This leaf joins a 1.5 mm steel lid to its hinge, and the lid must come off with tools from outside only. Taking the hinge axis as datum, the shut lid's inner face lies 16 mm above it and its rear edge 20 mm behind, a tray stands 22 mm ahead, and an M6 bolt on the axis clamps a tube 120 mm long and 7.94 mm across that turns in a fixed stand; at 97° open the leaf must come to rest against the stand's upright rear edges, 11.5 mm behind the axis. Meat pushes the lid along the axis with 200 N, a hand may pull the open lid back with 50 N 273 mm above the axis, the hinge is washed daily, and 1,000 are needed a year.

One U of 2 mm 304 does it: a web against the lid and two ears down to the bolt. It is laser cut, folded, tumbled and passivated.

The ears stand 120 mm apart inside, so the bolt draws them hard on to the tube's ends, and leaf and tube turn as one. Their 6.6 mm holes clear the bolt, and they are rounded to 8.5 mm about it.

The web reaches 14 mm ahead of the axis, clear of the tray, and 20 mm behind it. That tail is also the stop: its inner face is 14 mm from the axis, and at 97° its tip meets the stand's rear edges. A 50 N pull on the open lid puts about 630 N there.

Four 5.4 mm holes, 96 mm apart across the leaf, take M4 clinch nuts. These must be the precipitation-hardened kind made for stainless sheet, since ordinary stainless ones are too soft to bite into 304 and would spin. The nuts stay in the leaf, so the lid's screws turn from outside.

The part in CadQuery (millimetres):

```python
"""Hinge leaf. It carries four clinch nuts, so that the lid comes off from outside.

Drawn upside down: the web's lid side lies on z = 0, and the hinge axis runs along X at y = 0, z = 16, with +Y to the rear.
"""

from math import acos, atan2, cos, hypot, sin
import cadquery as cq

THICK_SHEET = 2
M6_HOLE = 6.6
CLINCH_HOLE = 5.4
TRAY_H = 33
RIB_H = 7
LID_GAP = 1  # at the hinge the ribs of the press pads under the lid stay this far above the tray, so that the lid always lands at the front
LID_Z = TRAY_H + LID_GAP + RIB_H
HINGE_Y, HINGE_Z, HINGE_TAIL, EAR_R = 146, 25, 20, 8.5
LEAF_W, LEAF_FRONT, LEAF_SCREW_X = 124, 14, 48
LEAF_SCREW_YS = (-7, 12)
SIDES = (-1, 1)
LEAF_SCREWS = [(s * LEAF_SCREW_X, HINGE_Y + y) for y in LEAF_SCREW_YS for s in SIDES]
UPRIGHT = (True, True, False)


def channel(width, height, length, t, bend_r):
    """A U of sheet that lies along Y on its web."""
    outer = (
        cq.Workplane("XY")
        .box(width, length, height, centered=UPRIGHT)
        .faces("<Z").edges("|Y").fillet(bend_r + t)
    )
    inner = (
        cq.Workplane("XY", origin=(0, 0, t))
        .box(width - 2 * t, length, height, centered=UPRIGHT)
        .faces("<Z").edges("|Y").fillet(bend_r)
    )
    return outer.cut(inner)


width = LEAF_W
front = LEAF_FRONT
rear = HINGE_TAIL
axis_z = LID_Z - HINGE_Z
t = THICK_SHEET
bend_r = THICK_SHEET
screws = [(x, y - HINGE_Y) for x, y in LEAF_SCREWS]
screw_hole = CLINCH_HOLE

root = 4 * t


def tangent(reach):
    turn = atan2(root - axis_z, reach) + acos(EAR_R / hypot(reach, root - axis_z))
    return EAR_R * cos(turn), axis_z + EAR_R * sin(turn)


behind, ahead = tangent(rear), (-tangent(front)[0], tangent(front)[1])
profile = (
    cq.Workplane("YZ")
    .moveTo(*ahead)
    .lineTo(-front, root)
    .lineTo(-front, 0)
    .lineTo(rear, 0)
    .lineTo(rear, root)
    .lineTo(*behind)
    .threePointArc((0, axis_z + EAR_R), ahead)
    .close()
    .moveTo(0, axis_z)
    .circle(M6_HOLE / 2)
    .extrude(width, both=True)
)

result = (
    channel(width, axis_z + 2 * EAR_R, 4 * HINGE_TAIL, t, bend_r)
    .intersect(profile)
    .copyWorkplane(cq.Workplane("XY", origin=(0, 0, t)))
    .pushPoints(screws)
    .hole(screw_hole)
)
```
